In each stand of a rolling wall printer, an upright stands on a horizontal foot, and this part holds the two together in the corner on the operator's side. Both are aluminium slot profiles 60 mm wide. Each has two 8 mm slots, 15 mm either side of its centre plane, that take M6 nuts at any place along them. Measured from the corner where the foot's top meets the upright's face, the foot is free for 150 mm and the upright for 40 mm. A brace further out stops the stand from folding, but when the machine is about to tip toward the operator it pushes the foot out from under the upright, toward the operator, with up to 400 N. The stands are used indoors and taken apart often; 600 of these parts are needed a year.

The joint has to resist 400 N pulling foot and upright apart, on slots 30 mm apart. A laser-cut and bent angle in 3 mm DC01 needs no tooling of its own. It is 56 mm wide, so it stays inside the 60 mm profiles.

The upright leg is 35 mm high, within the 40 mm that are free, with its screws 22 mm up. The pull acts 20.5 mm above the middle of the lower leg, and the bend is 41 mm wide: 400 x 20.5 / (41 x 3² / 6) = 133 MPa, just under the yield of soft sheet. The lower leg reaches 80 mm along the foot, with its screws 60 mm from the corner. A gusset folded up along each side, 13 mm high at the tip and rising toward the upright, keeps that long leg from bending.

The lower leg's holes come within 4 mm of the gussets' bends and would be drawn oval, so all four are drilled after bending. Powder coat protects the steel.

CAD program (build123d, mm):

```python
"""Foot angle."""

from math import cos, radians, sin
from build123d import *

RIGHT, WALL, UP = Vector(1, 0, 0), Vector(0, 1, 0), Vector(0, 0, 1)
CLEAR = {3: 3.4, 4: 4.5, 5: 5.5, 6: 6.6}
SLOT_PITCH = 30
PLATE_T = 3
PLATE_W = 56
ANGLE_LEGS, ANGLE_SCREWS, GUSSET_TIP = (80, 35), (60, 22), 13


def spread(seats, pattern, height=0):
    """The places of a hole pattern on one seat or several."""
    return [seat * Pos(x, y, height) for seat in (seats if isinstance(seats, list) else [seats]) for x, y in pattern]


SLOT_PAIR = [(0, -SLOT_PITCH / 2), (0, SLOT_PITCH / 2)]


def outline(points):
    with BuildSketch(mode=Mode.PRIVATE) as sketch:
        with BuildLine():
            Polyline(*points, close=True)
        make_face()
    return sketch.sketch


def bend_section(t, r, angle, leg):
    """A bend of inner radius r and the flat leg after it. The outer face starts at the origin, runs along x and folds toward y."""
    way, side = Vector(cos(radians(angle)), sin(radians(angle))), Vector(sin(radians(angle)), -cos(radians(angle)))
    centre = Vector(0, r + t)
    outer, inner = centre + side * (r + t), centre + side * r
    with BuildSketch(mode=Mode.PRIVATE) as sketch:
        with BuildLine():
            RadiusArc((0, 0), outer, -(r + t))
            Polyline(outer, *([outer + way * leg, inner + way * leg] if leg else []), inner)
            RadiusArc(inner, (0, t), r)
            Line((0, t), (0, 0))
        make_face()
    return sketch.sketch


def flange(out, edge, span, height, t):
    """Folds a flange up from a web whose outer face is z = 0: edge is its outer face along out, span its ends along z x out."""
    along = UP.cross(out)
    plane = Plane(origin=out * (edge - 2 * t) + along * span[0], x_dir=out, z_dir=-along)
    extrude(plane * bend_section(t, t, 90, height - 2 * t), amount=span[1] - span[0], dir=along)


def plate_seats(place, angle, screw_at):
    """The screws of a bent plate. Its outer faces meet at the origin; the first leg runs along -x, the second rises by angle."""
    return spread(place * Pos(-screw_at[0], 0, 0), SLOT_PAIR), spread(place * Rot(Y=-angle) * Pos(screw_at[1], 0, 0), SLOT_PAIR)


t, w, (long, high) = PLATE_T, PLATE_W / 2, ANGLE_LEGS
with BuildPart() as angle:
    with Locations((-2 * t, 0, 0)):
        Box(long - 2 * t, PLATE_W - 4 * t, t, align=(Align.MAX, Align.CENTER, Align.MIN))
    flange(WALL, w, (2.5 * t, long), high, t)
    flange(-WALL, w, (-long, -2.5 * t), high, t)
    extrude(Plane.XZ * outline([(-long, GUSSET_TIP), (-4 * t, high), (-long, high)]), amount=w, both=True, mode=Mode.SUBTRACT)
    flange(RIGHT, 0, (2.5 * t - w, w - 2.5 * t), 2 * t, t)
    with Locations((0, 0, 2 * t)):
        Box(t, PLATE_W - 2 * t - 1, high - 2 * t, align=(Align.MAX, Align.CENTER, Align.MIN))
    for pair in plate_seats(Pos(), 90, ANGLE_SCREWS):
        with Locations(*pair):
            Hole(CLEAR[6] / 2, 2 * t)

result = angle.part
```
